- Purpose: hold a lithium pouch cell against the underside of a circuit board in a small flying toy, and cushion it.
- Pouch: top face 15 x 17 mm, rounded by 1.6 mm along both sides and 0.7 mm at the end away from the leads, 7.5 mm thick, 2.95 g with its protection board. It may swell by a tenth of its thickness.
- A taped end, 3.4 mm long, continues beyond one 15 mm edge of the pouch. The leads leave from there, and it must stay free.
- Depth: 9.8 mm from the board's underside to the floor below the cell.
- Lamp legs: two, 0.5 mm square and 2.54 mm apart, lie flat on the board's underside. They reach 3.35 mm in over the pouch from its end away from the leads.
- Load: a 1 m fall stopped within 2 mm, 500 times gravity, which is 14.5 N on the cell.
- Surroundings: indoors, with warmth from charging.
- Quantity: 200,000 a year.

Depth settles the thickness. The pouch takes 7.5 of the 9.8 mm and may swell by 0.75 mm, which leaves 1.55 mm; the pad is 1.5 mm. Over the two lamp legs the foam must give by 0.5 mm, a third of its thickness, which leaves 1 mm between them and the pouch. So the tape needs a soft foam, and a drop test has to show that the legs don't mark the pouch.

Double-sided foam tape does both jobs, sticking and cushioning, with no glue to dose or cure. It is cut from the roll on a steel-rule die, so the shape is a plain rectangle with 1 mm corners.

At 14 x 17 mm it runs the full length of the pouch and stops 0.5 mm short of each side, so no sticky edge hangs out. The taped end with the leads stays free. In the fall, 14.5 N over the flat of the pouch, 11.8 x 16.3 = 192 mm², is 0.08 MPa on the adhesive, to be tested warm.

The model, in CadQuery:

```python
"""Cell pad. Double-sided foam tape"""

import cadquery as cq

CELL_W = 15
CELL_L = 17
PAD_W = CELL_W - 1
PAD_L = CELL_L
PAD_T = 1.5
PAD_CORNER = 1

result = (
    cq.Workplane("XY")
    .rect(PAD_W, PAD_L)
    .extrude(PAD_T)
    .edges("|Z")
    .fillet(PAD_CORNER)
)
```
